Each transceiver carries its type, serial number and laser class on top. Design the blank for this marking.

It lies on the housing's flat, nickel-plated roof, in an area 30.5 mm long and 9.0 wide. Grooves in which a steel sleeve runs border the long sides, and a rim 0.3 mm high closes the rear end. The module slides into a metal cage, so the label must stay below that rim and must not catch or peel. It sees -40 to 85 °C and is handled with bare fingers. It goes on last, by hand, after the serial number has been printed. 300,000 a year.

Paper would scuff and take up moisture from fingers, so I use white self-adhesive polyester, which prints well and stands 85 °C.

It is 0.1 mm thick. On the roof it stays 0.2 mm below the rim, so the rim passes the cage first and shields the label's rear edge when the module is pushed in.

The outline is 29.5 x 8.0 mm, which leaves 0.5 mm all round. It needs all of that: a hand is good to about 0.4 mm, and a steel-rule die cuts the length and width to ±0.2 mm, which is 0.1 mm at each edge. An outline of 30.2 x 8.8 mm would leave only 0.1 mm at each long side and 0.3 in all along the length. The label could then hang over a groove by 0.4 mm or climb the rim, and there it would catch and peel. The corners have a 0.5 mm radius, because square corners are where a label starts to lift. A steel-rule die cuts this outline from the roll.

CAD program (FreeCAD, mm):

```python
"""Label."""

import FreeCAD as App
import Part
from FreeCAD import Vector

LABEL_L = 29.5
LABEL_W = 8.0
LABEL_T = 0.1
LABEL_R = 0.5

label = Part.makeBox(
    LABEL_L, LABEL_W, LABEL_T, Vector(-LABEL_L / 2, -LABEL_W / 2, 0)
)
vertical_edges = [
    e
    for e in label.Edges
    if abs(e.Vertexes[0].Z - e.Vertexes[1].Z) > LABEL_T / 2
]
result = label.makeFillet(LABEL_R, vertical_edges)

Part.show(result)
```
